- Holds the fixed end of a cable loop that feeds a steered motor, and keeps the loop off a lift link swinging next to it.
- Distances run forward from the truck body's rear face, heights from the floor.
- Support: the flat side of an upright steel plate, 140 to 194 mm forward, with M5 threads at 167 mm, 585 and 620 mm high.
- Cable cleat: 20 x 90 x 15 mm, its centre 292 mm forward and 527 mm high; two M5 x 20 screws 74 mm apart, one above the other.
- Loop: six leads between 496 and 559 mm high. They roll along this part as the motor steers. With the wheel straight, their bend reaches back to about 137 mm forward. With it turned 90 degrees one way, they lie along this part back to about 116 mm forward, and the bend, which curves away from it, reaches about 60 mm forward.
- The drive unit comes in past this place, so the part is fitted afterwards, from the inner side.
- 200 needed a year.

The cleat sits 98 mm in front of the upright plate's edge, and the leads run back past its other edge. One flat plate covers the whole stretch, from 115 to 304 mm forward. It is laser-cut from 5 mm S235.

Its main band is 90 mm high, from 482 to 572 mm, so all six leads roll on a smooth face and none can reach the link. The outer corners are rounded by 4 or 8 mm.

A tab rises to 632 mm over the two existing threads, with 5.5 mm clearance holes. The plate can therefore be screwed on once the drive is in. The cleat's own two M5 holes are tapped: the screws have 5 mm left after the cleat, the full thickness of the plate.

CAD program (build123d, mm):

```python
"""Cleat plate. Carries the fixed cleat, and keeps the loop off the guide link. It is screwed on once the drive is in.

X = 0 is the body's rear face, and distances forward of it are negative; Y is the height above the floor. The cleat lies on the face at Z = 0."""

from build123d import *

CLEAR = {3: 3.4, 4: 4.5, 5: 5.5, 6: 6.6, 8: 9, 10: 11}  # clearance holes, ISO 273 medium
FRAME_FRONT, FRAME_BACK = -194, -140  # frame plates
CLIP_Y = (FRAME_FRONT + FRAME_BACK) / 2
CLIP_Z = (240, 620)
CLEAT_Z = 527
CLEAT_W = 20
CLEAT_H = 90
CLEAT_SCREWS = [(0, -37), (0, 37)]
FIXED_CLEAT_Y = -292
CLEAT_PLATE_T, CLEAT_PLATE_BACK, CLEAT_PLATE_SCREWS = 5, -115, [(CLIP_Y, 585), (CLIP_Y, CLIP_Z[1])]


def outline(*corners):
    """A sketch through corners (x, y) or (x, y, radius)."""
    with BuildSketch() as shape:
        Polygon(*[corner[:2] for corner in corners], align=None)
        for x, y, radius in (corner for corner in corners if len(corner) == 3):
            fillet(shape.vertices().sort_by_distance((x, y, 0))[0], radius)
    return shape.sketch


def prism(sketch, start, end, plane=Plane.XY, mode=Mode.ADD):
    extrude(plane.offset(start) * sketch, amount=end - start, dir=plane.z_dir, mode=mode)


def rounds(d, start, end, at=((0, 0),), plane=Plane.XY, mode=Mode.ADD):
    with Locations(*[plane.location * Pos(x, y, (start + end) / 2) for x, y in at]):
        Cylinder(d / 2, abs(end - start), mode=mode)


def holes(d, start, end, at=((0, 0),), plane=Plane.XY):
    rounds(d, start, end, at, plane, Mode.SUBTRACT)


def about(points, centre):
    return [(centre[0] + x, centre[1] + y) for x, y in points]


CLEAT_PLATE_THREADS = about(CLEAT_SCREWS, (FIXED_CLEAT_Y, CLEAT_Z))

front, low, high, top = FIXED_CLEAT_Y - CLEAT_W / 2 - 2, CLEAT_Z - CLEAT_H / 2, CLEAT_Z + CLEAT_H / 2, CLIP_Z[1] + 12
with BuildPart() as plate:
    prism(outline((front, low, 4), (CLEAT_PLATE_BACK, low, 8), (CLEAT_PLATE_BACK, high, 8), (CLIP_Y + 15, top, 8), (CLIP_Y - 15, top, 8), (front, high + 2, 4)), 0, CLEAT_PLATE_T)
    holes(CLEAR[5], 0, CLEAT_PLATE_T, CLEAT_PLATE_SCREWS)
    holes(5, 0, CLEAT_PLATE_T, CLEAT_PLATE_THREADS)

result = plate.part
```
